Two of these cross members tie the left and right legs of a spraying drone together and carry its pump deck between them. From the member's middle, each end enters a round glued socket of 14.1 mm bore, 27 mm deep, whose shoulder lies 215 mm out, and the deck rests on top, held by vertical M4 bolts at 45 mm to either side. The deck weighs 2.5 kg, landings double that load and pull the member with up to 65 N, mud and pesticide reach it, and 20,000 are needed a year.

A straight tube does both jobs, tie and beam. The sockets set its outside at 14 mm and its length at 430 mm, which leaves the wall and the material to choose.

At a hard landing each bolt brings about 12 N. With the ends taken as free to turn, the bending at the bolt is 12 N x 170 mm = 2.0 N m. The vertical 4.2 mm holes remove metal just where bending is highest, top and bottom, and leave a section modulus of about 96 mm³ with a 1.5 mm wall. That gives 21 MPa, and the 65 N pull adds about 1 MPa. Aluminium 6061-T6 carries this with ample margin.

The tube is sawn to length, cross-drilled twice and painted against the chemicals. The last 27 mm at each end are masked from the paint, as the glue must grip bare metal and the socket leaves only 0.05 mm a side. It is the same from either end.

The model, in CadQuery:

```python
"""Brace. It runs along z from one end, so that its middle lies at z = 215 mm; x points up."""

import cadquery as cq

SIDES = (1, -1)
LEG_WALL = 1.5
LEG_TOP = (88, 172, 528)
LEG_FOOT = (149, 260, 12)
BRACE_D = 14
BRACE_Z = 188
BRACE_SEAT = 15
LEG_RUN = cq.Vector(LEG_FOOT) - cq.Vector(LEG_TOP)
BRACE_AT = cq.Vector(LEG_TOP) + LEG_RUN * ((BRACE_Z - LEG_TOP[2]) / LEG_RUN.z)
BRACE_LONG = 2 * (BRACE_AT.y - BRACE_SEAT)
PLATE_BOLT_Y = 45
BOLT_HOLE_D = 4.2

d = BRACE_D
wall = LEG_WALL
long = BRACE_LONG

tube = cq.Workplane("XY").circle(d / 2).circle(d / 2 - wall).extrude(long)

# Bolt holes, through both walls
bores = (
    cq.Workplane("YZ")
    .pushPoints([(0, long / 2 + s * PLATE_BOLT_Y) for s in SIDES])
    .circle(BOLT_HOLE_D / 2)
    .extrude(d, both=True)
)

result = tube.cut(bores)
```
